A robot's head is made of two white shells, a face and a rear half, each 3 mm thick. The rear one slides on from behind and is held only at the nape, so its front edge needs guiding. We also don't want to see light or dark inside the head through the joint.

In mm from the body axis, y to the rear: the face ends at y −50.75 and the rear half starts at −49.25. At the joint the head is at its widest, 254 outside, and reaches from 1,224 to 1,495 above the floor, with a flat chin; it narrows slightly both ways. This piece stays with the face when the rear half comes off. There is no load beyond a hand's touch. One per head, 200 heads a year.

The joint needs a thin band inside it that fits a curve no stock strip follows. With almost no load, printing is the cheapest way to get that curve, and PETG is tough enough for a rim that the rear shell is pushed over.

The band is 20 mm wide, centred on the joint. About 9 mm is bonded inside the face, and as much stands free to guide the rear shell and back the 1.5 mm gap. It is 2.4 mm thick and sits 0.2 mm inside the shells' inner faces, which is room for filler on one side and for sliding on the other.

It is printed standing on its front edge. Near its widest place the head's wall is almost straight, so the band rises 20 mm without supports. It is closed round the chin. If it ended at height 1,275, one could see into the head through the 1.5 mm gap along the lowest 50 mm of each cheek and under the chin. There it reaches up to about 1,231, clear of the head's bracket, which starts at 1,237. The closed band takes about 250 x 265 mm on the printer's bed.

The model, in FreeCAD:

```python
"""Head lap. Bonded inside the face's rim; it centres the rear shell and backs the seam."""

import math
import FreeCAD as App
import Part
from FreeCAD import Vector

WALL = 3
TRIM_WALL = 2.4
FILL = 0.2  # on the shells' inner faces, which no tool forms, pieces are set in a jig and bedded in gap-filling adhesive
LAP = 12
HEAD_ROWS = [
    (-72, 106, 1240, 1477, 1), (-71, 121, 1228, 1490, 1), (-63, 125, 1226, 1493, 1), (-50, 127, 1224, 1495, 1), (-37, 125, 1226, 1493, 1), (-10, 121, 1228, 1490, 1),
    (35, 110, 1232, 1479, 0.85), (74, 87, 1260, 1452, 0.4), (96, 59, 1295, 1415, 0), (101, 45, 1310, 1400, 0), (102, 34, 1321, 1389, 0)]
FACE_OUTLINE = [(-0.25, 0), (0.25, 0), (0.55, 0), (0.67, 0.01), (0.75, 0.09), (0.93, 0.28), (1.03, 0.53), (0.93, 0.77), (0.62, 0.94), (0.22, 1.005), (-0.22, 1.005)]
HEAD_SEAM_Y = HEAD_ROWS[3][0]
HEAD_LAP_Z = 1220  # below the chin, so that the band closes round it


def smooth(rows):
    """Rows along a fair curve: the corners between the given rows are cut twice."""
    for _ in range(2):
        rows = [rows[0], *(tuple(u + (v - u) * t for u, v in zip(a, b)) for a, b in zip(rows, rows[1:]) for t in (0.25, 0.75)), rows[-1]]
    return rows


def heading(before, here, after):
    a, b = here - before, after - here
    return a * (b.Length / a.Length) + b * (a.Length / b.Length) if a.Length and b.Length else a + b


def spline(points, ends, at):
    """The cubic spline through points at the given parameters, with the full end derivatives."""
    knots = [at[0], *at, at[-1]]
    rows = [(points[0] + ends[0] * ((at[1] - at[0]) / 3), 0)]
    for i in range(1, len(points) - 1):
        t0, t1, t2, t3, t4 = knots[i - 1:i + 4]
        a = (t3 - t2) ** 2 / ((t3 - t0) * (t3 - t1))
        c = (t2 - t1) ** 2 / ((t4 - t1) * (t3 - t1))
        pole, ratio = rows[-1]
        pivot = 1 - a - c - a * ratio
        rows.append(((points[i] - pole * a) * (1 / pivot), c / pivot))
    poles = [points[-1], points[-1] - ends[1] * ((at[-1] - at[-2]) / 3)]
    for pole, ratio in reversed(rows):
        poles.append(pole - poles[-1] * ratio)
    poles.append(points[0])
    curve = Part.BSplineCurve()
    curve.buildFromPolesMultsKnots(poles[::-1], [4, *[1] * (len(at) - 2), 4], list(at), False, 3)
    return curve.toShape()


def skin(rings, depth):
    """The loft through rings of points, sunk by depth along its normals, so that two of them leave an even wall."""
    count, half, last, sections = len(rings[0]), len(rings[0]) // 2, len(rings) - 1, []
    marks = [0]
    for k in range(half):
        marks.append(marks[-1] + sum((ring[k + 1] - ring[k]).Length for ring in rings))
    marks = [m / marks[-1] for m in marks]
    for i, ring in enumerate(rings):
        below, above = rings[max(i - 1, 0)], rings[min(i + 1, last)]
        shifts = [heading(below[k], p, above[k]).cross(heading(ring[k - 1], p, ring[(k + 1) % count])).normalize() * depth for k, p in enumerate(ring)]
        if i in (0, last):  # the ends stay flat
            axis = (ring[count // 3] - ring[0]).cross(ring[2 * count // 3] - ring[0]).normalize()
            shifts = [s + axis * ((-depth if i else depth) - s.dot(axis)) for s in shifts]
        points, edges = [p + s for p, s in zip(ring, shifts)], []
        for side, at in ((points[:half + 1], marks), ([*points[half:], points[0]], [1 - m for m in marks[::-1]])):
            ends = [Vector((side[b] - side[a]).x / (at[b] - at[a]), 0, 0) for a, b in ((0, 1), (-2, -1))]
            edges.append(spline(side, ends, at))
        sections.append(Part.Wire(edges))
    return Part.makeLoft(sections, True, False, False, 8)


def head_body(depth=0):
    half = [(u + (x - u) * t, v + (z - v) * t) for (u, v), (x, z) in zip(FACE_OUTLINE, FACE_OUTLINE[1:]) for t in (0.25, 0.75)][1:-1]
    egg = [(0, 0), *half, (0, FACE_OUTLINE[-1][1]), *((-u, v) for u, v in half[::-1])]
    ellipse = [(u / math.hypot(u, 2 * v - 1), 0.5 + (v - 0.5) / math.hypot(u, 2 * v - 1)) for u, v in egg]
    return skin([[Vector(-(a + (u - a) * share) * wide, y, low + (b + (v - b) * share) * (high - low)) for (u, v), (a, b) in zip(egg, ellipse)] for y, wide, low, high, share in smooth(HEAD_ROWS)], depth)


width = 2 * LAP - 4
lap = Part.makeBox(300, width, 300, Vector(-150, HEAD_SEAM_Y - width / 2, HEAD_LAP_Z))
lap = lap.common(head_body(WALL + FILL))
lap = lap.cut(head_body(WALL + FILL + TRIM_WALL))

result = lap
Part.show(result)
```
